Totes of up to 75 kg ride on the left half of a robot's round aluminium deck, 500 mm in radius, and must not slide when it brakes at 2.5 m/s²; the covering that grips them brings the load 3 mm above the deck. From the deck's centre, with x to the left and y to the rear, a divider ends at x = 22, a front guide's rear face is at y = −304, a mast stands from y = 425, and a side guide with an antenna mount takes x beyond 412 from y = −128 to 196. The tote's base covers x from 27 to 389, two deck screws at x = 398, y = ±150 must stay in reach, and 60 robots a year are built for dusty halls.

Braking at 2.5 m/s² asks for a friction of 2.5 / 9.81 = 0.25, which rubber on plastic should give; dust is the doubt, so I take matting with a diamond tread. It is 3 mm thick, cut to outline and bonded down. At 60 a year laser cutting needs no die.

The outline keeps 2 mm from the divider, the front guide and the mast, and 3 mm inside the deck's rim, so that no edge is pushed up. One notch, from y = −169 to 215, clears the side guide and the antenna mount together.

Two slots 18 mm wide open from that notch round the deck screws, so the deck comes off without peeling the mat. They end at x = 389, just where the tote's base does, and take no support from it.

The model, in CadQuery:

```python
"""Left mat."""

import cadquery as cq

HALF = 850 / 2
DECK_SCREWS = [(0, 398)] + [(s * x, y) for x, y in ((150, -398), (398, 150), (398, -150)) for s in (1, -1)]
MAT_T = 3
DECK_R = 500
MAT_MARGIN = 3
MAT_FRONT = -302
MAT_NOTCH = (-169, 215)
TREAD, TREAD_PITCH = (22, 5, 0.25), 28
SIDE_GUIDE_X = 412
DIVIDER_W = 44


def make_left_mat():
    """Cut from matting with a diamond tread."""
    inner, (length, width, relief) = DIVIDER_W / 2 + 2, TREAD
    base_t = MAT_T - relief
    bounds = cq.Workplane("XY").box(DECK_R, HALF - 2 - MAT_FRONT, base_t, centered=False).translate((inner, MAT_FRONT, 0))
    notch = (
        cq.Workplane("XY")
        .box(DECK_R, MAT_NOTCH[1] - MAT_NOTCH[0], base_t, centered=False)
        .translate((SIDE_GUIDE_X - 1, MAT_NOTCH[0], 0))
    )
    mat = (
        cq.Workplane("XY")
        .circle(DECK_R - MAT_MARGIN)
        .extrude(base_t)
        .intersect(bounds)
        .cut(notch)
        .pushPoints([(x + 20, y) for x, y in DECK_SCREWS if x > 0])  # the deck screws stay in reach
        .slot2D(40 + 18, 18)
        .cutThruAll()
    )

    lugs = [
        cq.Location(
            (inner + (i + 0.5) * TREAD_PITCH, MAT_FRONT + (k + 0.5) * TREAD_PITCH, 0),
            (0, 0, 45 + 90 * (i + k)),
        )
        for i in range(DECK_R // TREAD_PITCH)
        for k in range(2 * DECK_R // TREAD_PITCH)
    ]
    body = mat.solids().val()
    lugs = [
        at
        for at in lugs
        if all(
            body.isInside((at * cq.Location((s * length / 2, 0, base_t / 2))).toTuple()[0])
            for s in (-1.1, 0, 1.1)
        )
    ]
    lug = (
        cq.Workplane("XY")
        .polyline([(-length / 2, 0), (0, -width / 2), (length / 2, 0), (0, width / 2)])
        .close()
        .extrude(relief)
        .val()
    )
    tread = (
        cq.Workplane("XY", origin=(0, 0, base_t))
        .pushPoints(lugs)
        .eachpoint(lambda at: lug.moved(at), useLocalCoordinates=True)
    )
    return mat.union(tread)


result = make_left_mat()
```
